In the head of a robot's wrist, a gear shaft and the input shaft of a reducer face each other on one axis, and this part joins them. Both are 10 mm across, each with a 3 x 3 x 10 mm parallel key. From the gear bearing's end face, the gear shaft reaches 12.5 mm, with its key centred at 6. The reducer's shaft begins at 14.5 and ends at a collar at 27 mm, with its key centred at 21. They turn at up to 5,490 rpm and carry 0.78 N m at peak. The reducer is pushed in last and blind, from the front. Screw heads nearby leave a free space of 40 mm across. One per robot makes 400 a year.

The two shafts sit in closely bored seats of one casting, so a rigid sleeve will do, and it adds hardly any play or wind-up. It is turned from C45, 16 mm outside with a 10 mm bore. At 26.5 mm long it leaves 0.5 mm before the reducer's collar.

One keyway, 3 mm wide and 1.4 deep, runs right through and takes both keys. 0.78 N m is 156 N at the shaft's surface, about 19 MPa on a key's side. The thinnest wall, at the keyway's corners, is 1.4 mm.

A single M3 set screw, 6 mm from the gear end and opposite the key, holds the sleeve on the gear shaft. The other half is left free, so the reducer's shaft can slide in without a tool. Chamfers at both mouths help it find its way.

CAD program (OpenSCAD, mm):

```openscad
// Coupling.

$fn = 96;
eps = 0.01;

small_key = 3;         // width
small_keyway = 6.4;    // from the axis to the keyway's floor

bore = 10;
coupling_d = 16;
coupling_length = 26.5;
chamfer = 0.3;

screw_d = 3;
screw_depth = 4;
screw_z = 6;

module sleeve() {
    r0 = bore / 2;
    r1 = coupling_d / 2;
    rotate_extrude()
        polygon([
            [r0 + chamfer, 0],
            [r1 - chamfer, 0],
            [r1, chamfer],
            [r1, coupling_length - chamfer],
            [r1 - chamfer, coupling_length],
            [r0 + chamfer, coupling_length],
            [r0, coupling_length - chamfer],
            [r0, chamfer]
        ]);
}

module keyway(width, to, z0, z1) {
    translate([0, -width / 2, z0 - eps])
        cube([to, width, z1 - z0 + 2 * eps]);
}

// Set screw hole, from the outside into the bore
module coupling_screw() {
    translate([-coupling_d / 2 - eps, 0, screw_z])
        rotate([0, 90, 0])
            cylinder(d = screw_d, h = screw_depth + eps);
}

difference() {
    sleeve();
    keyway(small_key, small_keyway, 0, coupling_length);
    coupling_screw();
}
```
